A spraying drone stands on two runners, one under each leg, and must land fully loaded at 0.5 m/s without bending them. Measured from the leg's centreline along the runner, two saddles, 12 mm thick and made for a 25 mm round, bear on its top at ±45 mm, each with an M3 cross bolt level with the runner's axis. Bought rubber ends for 25 mm tube take 36 mm of each end and add 6 mm beyond it. The ground contact should be at least 550 mm long over the rubber. A landing puts 405 N upward on each end, at the middle of the rubber's grip. The ground is wet with spray. Forty are needed a year.

The saddles and rubber ends call for a 25 mm round, so stock 6061-T6 tube, sawn and drilled, does the job, and a bent one is easily replaced in a workshop. It is anodised against the spray.

A length of 588 mm gives 600 mm over the rubber. The middle of the grip lies 294 - 18 = 276 mm out and the saddle's face at 51 mm, so the lever is 225 mm and the moment 405 x 225 = 91,000 N mm.

With a 1.5 mm wall the section modulus is 614 mm³ and the stress 148 MPa, well below the yield of 6061-T6. A 1 mm wall would see 209 MPa, which leaves little for an uneven landing.

The two 3.4 mm bolt holes run level through the tube's axis. A landing bends the tube up and down, so the holes lie where bending stress is nil and don't weaken it.

The model, in build123d:

```python
"""Skid tube. The two bolt holes lie on the neutral axis."""

from build123d import *

TUBE_D = 25
TUBE_WALL = 1.5
M3_CLEAR = 3.4
SKID_L = 588
TEE_SKID_Y = 45

with BuildPart() as tube:
    with BuildSketch(Plane.XZ):
        Circle(TUBE_D / 2)
        Circle(TUBE_D / 2 - TUBE_WALL, mode=Mode.SUBTRACT)
    extrude(amount=SKID_L / 2, both=True)
    with Locations(*[Pos(0, s * TEE_SKID_Y, 0) * Rot(0, 90, 0) for s in (-1, 1)]):
        Hole(M3_CLEAR / 2)

result = tube.part
```
